Please design the basket that catches screws, labels and leaves before they settle in a scrubber's dirty-water tank. A cleaner lifts it out by hand and rinses it.

It hangs in the tank's mouth, 150 mm long by 250 mm wide with 30 mm corners, with a lid gasket around it that is 170 × 270 mm inside with 32 mm corners; the lid's underside is 7 mm above the rim. Take the mouth's centre at rim level as datum, and measure square to the rim, which rises 10° rearward. Dirty water and air arrive from the right through a pipe, 43 mm outside and 34 mm inside, that ends 97 mm right of centre, 10 mm toward the rear and 118 mm down. A float valve fills the left side up to 16 mm left of centre. The basket should keep back what is over 4 mm, and will be emptied every day. Detergent, 40 °C. Quantity: 1,500 a year.

Polypropylene stands detergent and knocks, and one injection mould gives walls, flange and slots together. The wall is 2 mm.

The body is 146 × 88 mm at the top and sits 58 mm right of centre, clear of the float valve. Its flange is an open frame round the whole mouth, 167 × 267 mm with 35 mm corners, so it bears about 8 mm on the rim on every side and still passes inside the 170 × 270 mm gasket. It is 2 mm thick, under the 7 mm gap.

A flange that bore only at the front and rear would let the jet or a turn of the machine slide the basket 32 mm left against the float valve, or right until the wall below its window meets the pipe. So the frame has a straight lip under its left and right sides, 80 mm long and 6 mm deep. The lip's outer face is 124 mm from the mouth's centre, which leaves 1 mm of play each way.

At 165 mm deep, the basket reaches below the pipe. All walls have 3° of draft, which frees the moulding and lets wet debris slide out.

The right wall has a window for the incoming jet, about 45 mm wide at the pipe's height against a 34 mm bore. It is open to the top, so core and cavity form it without a slide. Below 138 mm, just above the pipe's underside, the wall is whole and holds the debris back; only about 0.2 litres fit there, which daily emptying allows. Thirteen slots of 3 mm drain the floor.

With the body 10 mm further left, the pipe would end 12 mm short of the wall below the window, and debris well over 4 mm could drop past the basket when the suction stops and the pipe dribbles. At 58 mm from centre the gap is about 2 mm, or 3.3 mm at most with the lips' play, and the basket still lifts out past the pipe.

The model, in build123d:

```python
"""Debris basket."""

import math
from build123d import *

SUB = Mode.SUBTRACT
MOUTH_L, MOUTH_W = 150, 250


def xy(z=0):
    return Plane.XY.offset(z)


def xz(y=0):
    return Plane.XZ.offset(-y)


def sin(a):
    return math.sin(math.radians(a))


def tan(a):
    return math.tan(math.radians(a))


def outline(*corners):
    """A flat face through corners (u, v) or (u, v, radius)."""
    pts, ends = [Vector(c[0], c[1]) for c in corners], []
    for k, c in enumerate(corners):
        a, b = (pts[k - 1] - pts[k]).normalized(), (pts[(k + 1) % len(pts)] - pts[k]).normalized()
        r, half = c[2] if len(c) > 2 else 0, a.get_angle(b) / 2
        ends.append((pts[k] + a * (r / tan(half)), pts[k] + (a + b).normalized() * (r / sin(half) - r), pts[k] + b * (r / tan(half))) if r else (pts[k],))
    edges = []
    for this, following in zip(ends, ends[1:] + ends[:1]):
        edges += [Edge.make_three_point_arc(*this)] if len(this) > 1 else []
        edges += [Edge.make_line(this[-1], following[0])] if (this[-1] - following[0]).length > 1e-6 else []
    return Face(Wire(edges))


def pad(u, v, w, h, r=0):
    """A rectangle about (u, v) with round corners."""
    return outline(*[(u + i * w / 2, v + j * h / 2, r) for i, j in ((-1, -1), (1, -1), (1, 1), (-1, 1))])


def slab(plane, face, a, b):
    """The face, drawn on plane(a), carried to plane(b)."""
    return Solid.extrude(plane(a) * face, plane(b).origin - plane(a).origin)


def taper(*sections):
    """A ruled loft through (plane, face) pairs."""
    return Solid.make_loft([(plane * face).outer_wire() for plane, face in sections], ruled=True)


BASKET_Y, BASKET_W, BASKET_DEPTH, BASKET_T, BASKET_DRAFT = 58, 88, 165, 2, 3
LIP_L, LIP_H = 80, 6


def lip(side):
    """A drafted lip under the frame, 1 mm inside the mouth's edge."""
    y, draft = side * (MOUTH_W / 2 - 1 - BASKET_T / 2), 2 * (LIP_H + 1) * tan(BASKET_DRAFT)
    return taper((xy(-LIP_H), pad(0, y, LIP_L - draft, BASKET_T - draft)), (xy(1), pad(0, y, LIP_L, BASKET_T)))


def basket_form(inset):
    l, w, draft = MOUTH_L - 4 - 2 * inset, BASKET_W - 2 * inset, 2 * BASKET_DEPTH * tan(BASKET_DRAFT)
    return taper((xy(inset - BASKET_DEPTH), pad(0, BASKET_Y, l - draft, w - draft, 10 - inset)), (xy(1 + inset), pad(0, BASKET_Y, l, w, 15 - inset)))


with BuildPart() as basket:
    add(slab(xy, pad(0, 0, MOUTH_L + 17, MOUTH_W + 17, 35), 0, BASKET_T))  # frame round the whole mouth
    add(slab(xy, pad(0, 0, MOUTH_L - 8, MOUTH_W - 8, 26), -1, BASKET_T + 1), mode=SUB)
    add([lip(s) for s in (-1, 1)])  # these hold the basket sideways
    add([basket_form(0), slab(xy, pad(0, BASKET_Y, MOUTH_L, BASKET_W + 5), 0, BASKET_T)])  # body, and its rim across the frame
    add(basket_form(BASKET_T), mode=SUB)
    add(slab(xz, outline((-16, 9), (-12, -138, 20), (32, -138, 20), (36, 9)), BASKET_Y + 20, BASKET_Y + 60), mode=SUB)  # where the inlet pours in
    add([slab(xy, pad(k * 9, BASKET_Y, 3, 56, 1.5), -BASKET_DEPTH - 1, 4 - BASKET_DEPTH) for k in range(-6, 7)], mode=SUB)

result = basket.part
```
